- On a palletizing robot, a spring balancer pulls on the elbow. This part carries the balancer's upper eye and also closes the elbow's bearing bore.
- Datum: the elbow's machined outer face. The bore is 100 mm; round it are eight M10 threads on a 132 mm circle.
- Inside, the elbow bearing's outer ring ends 14 mm below the datum. It is to be held through a shim of about 1 mm.
- The elbow shaft ends level with the datum, and its locknut is 85 mm across. Both turn and must not be touched.
- Outside, the eye begins 120 mm from the datum. Its seal, for a 45 mm journal, lies at 120 to 127 mm. Its bearing pair, 35 mm bore, lies at 130 to 166 mm and is held by a KM6 locknut (M30 x 1.5).
- Load: 3.2 to 11.5 kN across the axis, in every work cycle.
- The elbow bearing must be greased through this part.
- 200 a year.

Fatigue at the root of the overhanging stub governs this piece. The pull acts 148 mm from the elbow's face, and the 18 mm flange leaves a lever of 130 mm: 11.5 kN x 130 mm = 1,495 N m. On a 60 mm stub that is 70 MPa before the notch is counted. A 6 mm radius at the root keeps the notch mild.

I turn it from 42CrMo4, stub first, and blacken it. The stub steps from 60 to 45 mm for the seal, then to 35 mm for the bearings, and ends in the M30 thread.

The flange is 160 mm across, with counterbores for eight M10 screws. Behind it a 13 mm spigot presses on the shim and so holds the bearing's ring. A 90 mm recess, 16 mm deep, clears the locknut and leaves 3 mm before the shaft's end.

Grease enters at the flange's rim and runs through 5 mm drillings into the recess.

CAD program (CadQuery, mm):

```python
"""Balancer trunnion."""

import math
import cadquery as cq

EDGE = 0.5
PLAY = 0.03
TIGHT = 0.01
PITCH = {3: 0.5, 4: 0.7, 5: 0.8, 6: 1, 8: 1.25, 10: 1.5, 12: 1.75, 16: 2, 20: 2.5}
CLEAR = {3: 3.4, 4: 4.5, 5: 5.5, 6: 6.6, 8: 9, 10: 11, 12: 13.5, 16: 17.5, 20: 22}
HEAD_SEAT = {6: 11, 10: 17.5, 12: 20, 16: 26}  # counterbores
SHIM = 1
ELBOW_OUT = 145
ROD_BEARING = (35, 62, 36)
ELBOW_BEARING = (65, 100, 23)
EYE_W = 60
EYE_WALL = 10
EYE_GAP = 3
PIN_D = 45
PIN_THREAD = 30
BALANCER_PLANE = -295
ELBOW_SEAT = 108
TRUNNION_D, TRUNNION_T, TRUNNION_PCD, TRUNNION_BOLTS, STUB_D = 160, 18, 132, 8, 60
STUB_ROOT_R = STUB_D / 10  # where the stub meets the flange, against fatigue
GREASE_WAY = 5
TRUNNION_NIPPLE = -67.5


def polar(r, angle):
    return r * math.cos(math.radians(angle)), r * math.sin(math.radians(angle))


BALANCER_STUB = -BALANCER_PLANE - EYE_W / 2 + EYE_WALL - ELBOW_OUT

spigot = ELBOW_OUT - ELBOW_SEAT - ELBOW_BEARING[2] - SHIM
spigot_r = ELBOW_BEARING[1] / 2 - PLAY
recess_r = ELBOW_BEARING[1] / 2 - 5
flange_r = TRUNNION_D / 2
stub_r = STUB_D / 2
shoulder = BALANCER_STUB - EYE_WALL - EYE_GAP
pin_r = (PIN_D - PLAY) / 2

# a rod bearing's seat, with the relief and thread for its KM6 locknut
seat_r = (ROD_BEARING[0] + TIGHT) / 2
relief_r = (PIN_THREAD - 2.5) / 2
thread_r = PIN_THREAD / 2
seat_end = BALANCER_STUB + ROD_BEARING[2] - 1.5
relief_end = BALANCER_STUB + ROD_BEARING[2] + 1.5
top = BALANCER_STUB + ROD_BEARING[2] + 10

# the half section, (radius, z)
section = [
    (recess_r + EDGE, -spigot),
    (spigot_r - EDGE, -spigot),
    (spigot_r, -spigot + EDGE),
    (spigot_r, 0),
    (flange_r - EDGE, 0),
    (flange_r, EDGE),
    (flange_r, TRUNNION_T - EDGE),
    (flange_r - EDGE, TRUNNION_T),
    (stub_r, TRUNNION_T),
    (stub_r, shoulder - EDGE),
    (stub_r - EDGE, shoulder),
    (pin_r, shoulder),
    (pin_r, BALANCER_STUB - EDGE),
    (pin_r - EDGE, BALANCER_STUB),
    (seat_r, BALANCER_STUB),
    (seat_r, seat_end - EDGE),
    (seat_r - EDGE, seat_end),
    (relief_r, seat_end),
    (relief_r, relief_end),
    (thread_r - EDGE, relief_end),
    (thread_r, relief_end + EDGE),
    (thread_r, top - EDGE),
    (thread_r - EDGE, top),
    (0, top),
    (0, 3),
    (recess_r, 3),
    (recess_r, -spigot + EDGE),
]

piece = cq.Workplane("XZ").polyline(section).close().revolve(360, (0, 0), (0, 1))
piece = (
    piece.edges("%CIRCLE")
    .filter(lambda e: abs(e.Center().z - TRUNNION_T) < 1e-3 and abs(e.radius() - stub_r) < 1e-3)
    .fillet(STUB_ROOT_R)
)

# counterbored holes for socket screws
piece = (
    piece.copyWorkplane(cq.Workplane("XY", origin=(0, 0, TRUNNION_T)))
    .polarArray(TRUNNION_PCD / 2, 0, 360, TRUNNION_BOLTS)
    .cboreHole(CLEAR[10], HEAD_SEAT[10], 10, TRUNNION_T)
)

# a radial drilling, and its thread for a nipple or plug
port = cq.Plane(
    origin=(*polar(flange_r, TRUNNION_NIPPLE), TRUNNION_T / 2),
    xDir=(0, 0, 1),
    normal=(*polar(-1, TRUNNION_NIPPLE), 0),
)
thread = cq.Workplane(port).circle(8 / 2).extrude(10)
pilot = cq.Workplane(port).circle((8 - PITCH[8]) / 2).extrude(10 + 3 * PITCH[8])
radial_way = cq.Workplane(port).circle(GREASE_WAY / 2).extrude(flange_r - 40 + 4)
axial_way = (
    cq.Workplane("XY", origin=(*polar(40, TRUNNION_NIPPLE), 3))
    .circle(GREASE_WAY / 2)
    .extrude(TRUNNION_T / 2)
)

result = piece.cut(thread).cut(pilot).cut(radial_way).cut(axial_way)
```
